Needed: the swinging arm of a motor-driven linkage for classrooms, 10,000 a year. Measure from the pivot axis.

- At 0, a shaft 3.97 mm across with a flat 1.6 mm from its axis. The arm and shaft must turn as one, so that wear falls on the shaft's bush. Collars 10 mm across hold the arm from both sides.
- At 56 mm, an M4 screw serves as the pin of a coupler.
- Between them, pupils want to bolt on other pieces of the kit: M4 screws on an 8 mm grid.
- Load: when a finger blocks the arm halfway along in mid-swing, the coupler pushes with 15 N at the pin, square to the arm. Near the ends of the swing it can push harder.
- The arm swings 70 degrees, in a dry room, and is handled by children.

The grid sets the form: eight rings at 8 mm, which puts the last one 56 mm from the pivot. Seven have 4.2 mm holes for M4. Each ring is 7.8 mm across, which leaves 1.8 mm round a hole.

Beside collars 10 mm across, the hole at 8 mm can't take a screw. They reach 5 mm from the pivot axis, and the kit's screw heads, 7 mm across flats, need another 3.5 to 4 mm, so the two overlap by 0.5 to 1 mm. That would leave pupils the five holes from 16 to 48 mm. To free the sixth, the collars' designer is asked for 7.5 mm across, which clears the corners of a head by 0.2 mm. The wall round the 4 mm bore is then 1.75 mm, three and a half threads for an M3 set screw. The set screws are to be 3 mm long, so that they stand only 0.9 mm out of the collars. The arm has the same shape with either collar.

The necks between rings are the weak sections, 3.3 mm wide. Held halfway, the arm bends there with 15 x 28 = 420 N mm. In 2 mm sheet the neck's modulus is 3.7 mm³, so the stress is 113 MPa, against about 190 at yield for 5052-H32. It yields at about 25 N, so a hard block near the ends of the swing can bend it.

The first ring has a D-hole, 4.1 across with its flat 1.65 from the centre. It slips over the shaft and still turns it. A few degrees of play do no harm, since only bush friction passes through the key. The flat faces 105 degrees from the arm's line.

At this number a die pierces and blanks the whole outline. Tumbling takes off the burrs, and the piece is anodised.

The model, in CadQuery:

```python
"""Rocker link."""

import math
import cadquery as cq

PITCH = 8
HOLE = 4.2  # clears M4
SHEET = 2
RING_D, NECK_R = 7.8, 0.8
ROCKER_RINGS = 8
KEY_PLAY, KEY_ANGLE = 0.1, 105  # the rocker's D-hole, and its flat from the link's line
SHAFT_D = 4
SHAFT_FLAT = 0.4


def link_outline(rings):
    """A chain of rings along +x from the origin."""
    r = RING_D / 2
    waist = math.sqrt((r + NECK_R) ** 2 - (PITCH / 2) ** 2)
    neck = waist - NECK_R
    # where a ring meets its neck arc, from the ring's centre
    tx = PITCH / 2 * r / (r + NECK_R)
    ty = waist * r / (r + NECK_R)
    end = (rings - 1) * PITCH

    outline = cq.Workplane("XY").moveTo(tx, -ty).threePointArc((-r, 0), (tx, ty))
    for k in range(1, rings):
        x = k * PITCH
        outline = outline.threePointArc((x - PITCH / 2, neck), (x - tx, ty))
        if k < rings - 1:
            outline = outline.threePointArc((x, r), (x + tx, ty))
    outline = outline.threePointArc((end + r, 0), (end - tx, -ty))
    for k in reversed(range(rings - 1)):
        x = k * PITCH
        outline = outline.threePointArc((x + PITCH / 2, -neck), (x + tx, -ty))
        if k > 0:
            outline = outline.threePointArc((x, -r), (x - tx, -ty))
    return outline.close()


def rocker(thickness):
    """Its first ring has a D-hole, which keys it to the shaft."""
    key_r = (SHAFT_D + KEY_PLAY) / 2
    flat = key_r - SHAFT_FLAT
    half = math.sqrt(key_r**2 - flat**2)
    key = (
        cq.Workplane("XY")
        .moveTo(flat, -half)
        .lineTo(flat, half)
        .threePointArc((-key_r, 0), (flat, -half))
        .close()
        .extrude(thickness)
        .rotate((0, 0, 0), (0, 0, 1), KEY_ANGLE)
    )
    holes = (
        cq.Workplane("XY")
        .pushPoints([(k * PITCH, 0) for k in range(1, ROCKER_RINGS)])
        .circle(HOLE / 2)
        .extrude(thickness)
    )
    return link_outline(ROCKER_RINGS).extrude(thickness).cut(holes).cut(key)


result = rocker(SHEET)
```
